Design the arm that carries one front motor of a racing quadcopter used by beginners. It is the part they break most, so a spare has to be cheap.

- Datum: the inner of two M3 root bolts. The outer bolt is 12.5 mm further out, and the motor axis 66.5 mm beyond that, all in one line.
- Flat plates clamp the root from above and below, as far as 17.7 mm from the datum.
- The motor stands on the upper face: up to 29 mm across, four M3 threads at 45 degrees to the arm on a circle of 16 to 19 mm, and a 7 mm shaft clip that protrudes below.
- Thrust is 15 N upward.
- The arm points 43.5 degrees out from straight ahead. In a head-on hit it should touch before the motor.
- Motor wires run along it, so it must not conduct or cut them.
- The same piece serves left and right.
- 2,000 a year, plus spares.

Cheap and insulating points to phenolic laminate, routed from 6 mm sheet. Carbon would be much stiffer, but it conducts and costs more.

Thickness is settled at the outer bolt. The moment there is 15 x 66.5 = 1,000 N mm, and the root, 9.3 mm wide less a 3.1 mm hole, has a modulus of about 35 mm³. That gives 29 MPa, against roughly 100 at break. The shank beyond narrows to 8 mm.

Three slots, each running from the 16 to the 19 mm circle, hold the motor; leaving out the fourth saves a lobe of material. A 7.6 mm hole clears the shaft clip. The tip runs 20.1 mm past the axis, so that straight ahead the arm reaches 15.5 mm, 1 mm beyond a 29 mm motor, and touches first in a head-on hit. With a tip 2 mm shorter it would reach only 14.2 mm, 0.3 mm short of the motor, which the brief rules out.

Both faces have a 0.5 mm chamfer for the wires and lead-ins at the bolt holes, so the arm can be turned over for the other side.

CAD program (CadQuery, mm):

```python
"""Front arm."""

import math
import cadquery as cq

ARM_T = 6
FRONT_PITCH = 12.5
FRONT_REACH = 66.5
BOLT_HOLE = 3.1  # close on M3, so that an arm can't swing
LEAD_IN = 0.3  # where the root bolts enter
ARM_W, ARM_CHAMFER = 8, 0.5
ROOT_W, ROOT_END_W, ROOT_END, ROOT_R = 9.4, 7.6, 6, 3.2
ROOT_FLARE, ROOT_BLEND = 8, 30  # the run-out of the root under the clamp plate
PAD = [(-15.4, -ARM_W / 2, 12), (-7.3, -12, 4.2), (0, -7.1, 7), (8.4, -12, 3.6), (12.2, -4, 6), (20.1, -2.3, 2.2),
       (20.1, 2.6, 2.2), (4.4, 3.9, 22), (-7.4, 11.9, 3.8), (-15.4, ARM_W / 2, 12)]  # the tip touches before a 29 mm motor
SHAFT_HOLE = 7.6
MOTOR_CIRCLES, MOTOR_SLOT, MOTOR_ANGLES = (16, 19), 3.1, (135, 225, 315)  # 22xx and 23xx motors: M3 on circles of 16 to 19


def along(post, heading, ahead):
    """The point so far from another (post) along a heading."""
    return post[0] + ahead * math.cos(math.radians(heading)), post[1] + ahead * math.sin(math.radians(heading))


def rounded(corners):
    """A closed outline through corners (x, y, radius), anticlockwise."""
    points = [cq.Vector(x, y) for x, y, _ in corners]
    arcs = []
    for i, (_, _, r) in enumerate(corners):
        corner = points[i]
        back = (points[i - 1] - corner).normalized()
        ahead = (points[(i + 1) % len(points)] - corner).normalized()
        half = back.getAngle(ahead) / 2
        trim = r / math.tan(half)
        middle = corner + (back + ahead).normalized() * (r / math.sin(half) - r)
        arcs.append((corner + back * trim, middle, corner + ahead * trim))

    first = arcs[-1][2]
    outline = cq.Workplane("XY").moveTo(first.x, first.y)
    for start, middle, end in arcs:
        outline = outline.lineTo(start.x, start.y).threePointArc((middle.x, middle.y), (end.x, end.y))
    return outline.close()


pitch = FRONT_PITCH
reach = FRONT_REACH

motor = pitch + reach
root = [(-ROOT_END, ROOT_END_W / 2, ROOT_R), (pitch, ROOT_W / 2, ROOT_BLEND), (pitch + ROOT_FLARE, ARM_W / 2, ROOT_BLEND)]
outline = rounded([(x, -y, r) for x, y, r in root] + [(motor + x, y, r) for x, y, r in PAD] + root[::-1])
part = outline.extrude(ARM_T).faces("|Z").edges().chamfer(ARM_CHAMFER)

part = part.cut(cq.Workplane("XY").center(motor, 0).circle(SHAFT_HOLE / 2).extrude(ARM_T))
for angle in MOTOR_ANGLES:
    slot = (
        cq.Workplane("XY")
        .pushPoints([along((motor, 0), angle, sum(MOTOR_CIRCLES) / 4)])
        .slot2D((MOTOR_CIRCLES[1] - MOTOR_CIRCLES[0]) / 2 + MOTOR_SLOT, MOTOR_SLOT, angle)
        .extrude(ARM_T)
    )
    part = part.cut(slot)

top = cq.Plane((0, 0, ARM_T), (1, 0, 0), (0, 0, 1))
bottom = cq.Plane((0, 0, 0), (1, 0, 0), (0, 0, -1))
for side in (top, bottom):
    part = (
        part.copyWorkplane(cq.Workplane(side))
        .pushPoints([(0, 0), (pitch, 0)])
        .cskHole(BOLT_HOLE, BOLT_HOLE + 2 * LEAD_IN, 90)
    )

result = part
```
